In a wafer robot, the plate that holds a ball screw's bearings stands 40 mm above the rotating floor on three of these parts, 600 a year, and takes its position from them alone. Floor and plate each have a bored seat for every part, 8 mm wide and 1.5 mm deep, with an M4 screw through its middle that reaches up to 9.7 mm beyond the seat. The screw's thrust peaks at 200 N, and fixed optical sensors, which react to bright things within 7 mm, pass the outermost part at only 9 mm.

Because these pillars locate the bearings, their diameter is a fit: ground bar at 7.97 mm leaves 0.03 mm of play in an 8 mm seat. Plain standoffs, centred only by their threads, would let the plate wander.

The length is 40 mm plus two seats of 1.5 mm, so 43 mm. Both ends are faced and tapped M4, 11 mm deep, in a collet, which leaves solid metal in the middle. If one pillar took all 200 N, the ring of metal round its thread would carry about 5 MPa.

Stainless steel 303 grinds and taps well. The bar is dulled and blackened, as 9 mm is little margin over the sensors' 7 mm. A 0.3 mm chamfer leads each end into its seat.

The model, in CadQuery:

```python
"""Pillar."""

import cadquery as cq

SLIP = 0.03
PITCH = {2: 0.4, 2.5: 0.45, 3: 0.5, 4: 0.7, 5: 0.8, 6: 1, 8: 0.75, 10: 1, 12: 1, 20: 1}  # fine from M8
ROTARY_T = 8
FLOOR_Z = 37
FRAME_Z = FLOOR_Z + ROTARY_T
SUPPORT_Z = 85
PILLAR_D = 8
PILLAR_SEAT = 1.5


def tapped(m, length):
    """Cutter for a blind tapped hole that goes down from the origin."""
    core = round(m - PITCH[m], 2)
    depth = length + 3 * PITCH[m]
    point = 0.3 * core
    return (
        cq.Workplane("XZ")
        .polyline([
            (0, 0.02),
            (m / 2, 0.02),
            (m / 2, -length),
            (core / 2, -length),
            (core / 2, -depth),
            (0, -depth - point),
        ])
        .close()
        .revolve(360, (0, 0), (0, 1))
    )


PILLAR_L = SUPPORT_Z - FRAME_Z + 2 * PILLAR_SEAT

hole = tapped(4, 11)

result = (
    cq.Workplane("XY")
    .circle((PILLAR_D - SLIP) / 2)
    .extrude(PILLAR_L)
    .faces("<Z or >Z")
    .edges()
    .chamfer(0.3)
    .cut(hole.rotate((0, 0, 0), (1, 0, 0), 180))
    .cut(hole.translate((0, 0, PILLAR_L)))
)
```
